Four charge lights of a drone's battery sit on a circuit board under the lid. Their light must reach the lid's outer face, and dirt must stay out.

- Lid: 1.25 mm thick, with four 2.3 mm holes in a row at 6 mm pitch.
- Measured from the lid's outer face, the board lies 4.7 mm down under the first hole and 5.2 mm down under the last, with one light under each hole.
- The outer face should feel smooth under a finger.
- The part goes in from inside, before the lid is closed for good.
- Dry outdoor use, 0 to 40 °C.
- Quantity: 100,000 a year.

One piece for all four lights saves handling four loose pins and keeps them at the right pitch. It is moulded in milky white polycarbonate, which lets light through and takes knocks.

A base plate, 24 x 5 x 1.2 mm, lies against the lid's inside and is glued there. It overlaps the holes by at least 1.3 mm all round, which closes them to dirt. Its underside ends 2.45 mm below the lid's outer face, so at least 2.2 mm remains above the board for the lights.

Four pins rise from the plate through the 1.25 mm lid and end flush with its face. They are 2.18 mm across at the root and taper by 1° a side. That leaves at least 0.12 mm of play in the 2.3 mm holes, so all four enter together. The mould parts at the root of the pins, so no parting line crosses their visible ends.

CAD program (FreeCAD, mm):

```python
"""Light guide. z = 0 is the lid's outer face, with z pointing outward; x = 0 is the middle of the first hole."""

import math
import FreeCAD as App
import Part
from FreeCAD import Vector

SKIN = 1.25  # covers
LIGHTS_X, LIGHT_D = [18 + 6 * k for k in range(4)], 2.3


def tan(degrees):
    return math.tan(math.radians(degrees))


def outline(x0, x1, y0, y1, r, z, inset=0.0):
    """A closed wire round a rectangle with corner radius r at height z, moved inward by inset."""
    x0, x1, y0, y1, r = x0 + inset, x1 - inset, y0 + inset, y1 - inset, r - inset
    up = Vector(0, 0, 1)
    return Part.Wire([
        Part.makeLine(Vector(x0 + r, y0, z), Vector(x1 - r, y0, z)),
        Part.makeCircle(r, Vector(x1 - r, y0 + r, z), up, 270, 360),
        Part.makeLine(Vector(x1, y0 + r, z), Vector(x1, y1 - r, z)),
        Part.makeCircle(r, Vector(x1 - r, y1 - r, z), up, 0, 90),
        Part.makeLine(Vector(x1 - r, y1, z), Vector(x0 + r, y1, z)),
        Part.makeCircle(r, Vector(x0 + r, y1 - r, z), up, 90, 180),
        Part.makeLine(Vector(x0, y1 - r, z), Vector(x0, y0 + r, z)),
        Part.makeCircle(r, Vector(x0 + r, y0 + r, z), up, 180, 270),
    ])


def prism(x0, x1, y0, y1, r, z0, z1, draft):
    """The outline at z0, drawn to z1 with its walls leaning in by draft."""
    bottom = outline(x0, x1, y0, y1, r, z0)
    top = outline(x0, x1, y0, y1, r, z1, abs(z1 - z0) * tan(draft))
    return Part.makeLoft([bottom, top], True, True)


def peg(d, z0, z1, x, draft):
    """A boss of diameter d at z0 that tapers up toward z1."""
    height = z1 - z0
    return Part.makeCone(d / 2, d / 2 - height * tan(draft), height, Vector(x, 0, z0))


guide = prism(-3, LIGHTS_X[-1] - LIGHTS_X[0] + 3, -2.5, 2.5, 1, -SKIN, -SKIN - 1.2, 2)
pegs = [peg(LIGHT_D - 0.12, -SKIN - 0.1, 0, x - LIGHTS_X[0], 1) for x in LIGHTS_X]

result = guide.multiFuse(pegs).removeSplitter()
Part.show(result)
```
